We need the right-hand leg, seen from outside, for the long walls of an outdoor wooden storage bench: 12,000 a year. Heights are from the ground. The leg stands on a 5 mm glide and must stay below the lid at 627. Two rails, 18 thick and flush with the leg's faces, have their shoulders 48 mm from the box's end face; their tenons, 25 high, 8 thick and 22 long, are centred at 127 and 598.5. Ten slats, 36 × 8, enter the same edge by 10 mm, evenly spaced from 175.9 to 552.6. Tenons and slats lie at mid-thickness. Countersunk M6 bolts, heads 13.4 across, pass through from the outside face at 75, 315 and 555, 9 mm from the end face, and pull an end wall against the inside face. Sitters at the front edge load the leg with up to 950 N, in rain and sun.

The rails settle the width at 48 and the thickness at 18. I make the leg from oiled acacia, which lasts outdoors, sawn and then routed. It runs from 5 to 626.5, just under the lid. At 950 / (48 × 18 − 23 × 8.2) = 1.4 MPa beside a rail mortise the load is slight; the joints govern.

The rail mortises are 25.2 × 8.2 and 23 deep, with round ends as the cutter leaves them. That gives the glue 0.2 mm, and 15.4 mm of wood remains above the upper one. The slat mortises are 36.6 long, so a slat can swell, and 10.5 deep. A 1.5 mm chamfer round each mouth guides ten slats in at once.

The bolt holes are 7 mm, with 90° countersinks that seat the heads flush. They lie near the opposite edge from the mortises, with over 9 mm between. Only 2.3 mm of wood is left outside each countersink, and the edge's 2 mm rounding leaves 0.3 mm of that at the face, so it must be cut cleanly. A 3 mm radius keeps the foot's corners from splintering.

CAD program (FreeCAD, mm):

```python
"""Right leg."""

import FreeCAD as App
import Part
from FreeCAD import Vector

HEIGHT = 645
EASE = 2  # radius on the long edges of all wood
FRAME_W, FRAME_T = 50, 18  # rails, uprights, stiles and lid members
SLAT_W = 36  # slats and battens
FIT = 0.2  # room for glue
TENON_L, TENON_W, TENON_T = 22, 25, 8  # round-edged, so that it fills its mortise
TENON_SET = 3  # at a frame's corner the tenon is set inward, for 15 of wood beyond the mortise
MORTISE_L, MORTISE_DEPTH = TENON_W + FIT, TENON_L + 1
HOUSING_DEPTH = 10.5
HOUSING_L, HOUSING_R = SLAT_W + 0.6, 2.6  # room for the slat to swell
LEAD_IN = 1.5  # chamfer on the tenons' ends and round the slats' mortises
LID_GAP = 0.5  # the hinges hold the shut lid clear of the rim, so that it can't bind
LEG_W = 48
FOOT_R = 3
SLAT_T = 8
GLIDE_H = 5
UNDER_RAIL = 102
SLATS = 10
UNDER_LID = HEIGHT - FRAME_T
RIM = UNDER_LID - LID_GAP
RAIL_Z = (UNDER_RAIL + FRAME_W / 2, RIM - FRAME_W / 2)
MORTISE_Z = (RAIL_Z[0], RAIL_Z[1] - TENON_SET)
OPENING = RAIL_Z[1] - RAIL_Z[0] - FRAME_W
MID_Z = sum(RAIL_Z) / 2
SLAT_PITCH = (OPENING + SLAT_W) / (SLATS + 1)
BOLT_Z = (75, 315, 555)
BOLT_HEAD = 13.44
BOLT_HOLE = 7
BOLT_Y = (LEG_W - FRAME_T) / 2

X_AXIS, Z_AXIS = Vector(1, 0, 0), Vector(0, 0, 1)


def spread(count, pitch, middle=0):
    return [middle + (i - (count - 1) / 2) * pitch for i in range(count)]


SLAT_Z = spread(SLATS, SLAT_PITCH, MID_Z)


def edges_along(shape, axis):
    """The straight edges of a box that run along the axis."""
    return [e for e in shape.Edges if abs(e.tangentAt(e.FirstParameter).dot(axis)) > 0.99]


def stick(length, width, thickness):
    box = Part.makeBox(length, width, thickness, Vector(-length / 2, -width / 2, -thickness / 2))
    return box.makeFillet(EASE, edges_along(box, X_AXIS))


def edge(side, width):
    """The narrow face at +Y (side 1) or -Y (side -1)."""
    return App.Placement(Vector(0, side * width / 2, 0), App.Rotation(X_AXIS, -90 * side))


def mortises(plane, places):
    r = (TENON_T + FIT) / 2
    h = MORTISE_L / 2 - r
    slots = []
    for x in places:
        a, b = Vector(x - h, -r, 0), Vector(x + h, -r, 0)
        c, d = Vector(x + h, r, 0), Vector(x - h, r, 0)
        outline = Part.Wire([
            Part.LineSegment(a, b).toShape(),
            Part.Arc(b, Vector(x + h + r, 0, 0), c).toShape(),
            Part.LineSegment(c, d).toShape(),
            Part.Arc(d, Vector(x - h - r, 0, 0), a).toShape(),
        ])
        slots.append(Part.Face(outline).extrude(Vector(0, 0, -MORTISE_DEPTH)))
    tool = Part.makeCompound(slots)
    tool.Placement = plane
    return tool


def housings(plane, places):
    width = SLAT_T + FIT
    pockets = []
    for x in places:
        corner = Vector(x - HOUSING_L / 2, -width / 2, -HOUSING_DEPTH)
        box = Part.makeBox(HOUSING_L, width, HOUSING_DEPTH, corner)
        pockets.append(box.makeFillet(HOUSING_R, edges_along(box, Z_AXIS)))
    tool = Part.makeCompound(pockets)
    tool.Placement = plane
    return tool


def post(width, hand):
    """A leg or stile, with X the height above the ground; hand 1 is the right one, seen from outside."""
    face_y = hand * width / 2
    body = Part.makeBox(RIM - GLIDE_H, width, FRAME_T, Vector(GLIDE_H, -width / 2, -FRAME_T / 2))
    foot = [e for e in edges_along(body, Z_AXIS) if e.CenterOfMass.x < GLIDE_H + 0.1]
    body = body.makeFillet(FOOT_R, foot)
    body = body.common(stick(2 * RIM, width, FRAME_T))
    body = body.cut(mortises(edge(hand, width), MORTISE_Z))
    body = body.cut(housings(edge(hand, width), SLAT_Z))

    # the long edges of the wood lie outside the slats' thickness
    housing_mouths = [
        e
        for e in body.Edges
        if abs(e.CenterOfMass.x - MID_Z) < OPENING / 2
        and abs(e.CenterOfMass.y - face_y) < 0.1
        and abs(e.CenterOfMass.z) < SLAT_T / 2 + FIT
    ]
    return body.makeChamfer(LEAD_IN, housing_mouths)


hand = 1

result = post(LEG_W, hand)
for z in BOLT_Z:
    y = -hand * BOLT_Y
    hole = Part.makeCylinder(BOLT_HOLE / 2, FRAME_T, Vector(z, y, -FRAME_T / 2))
    head = Part.makeCone(0, BOLT_HEAD / 2, BOLT_HEAD / 2, Vector(z, y, FRAME_T / 2 - BOLT_HEAD / 2))
    result = result.cut(hole.fuse(head))

Part.show(result)
```
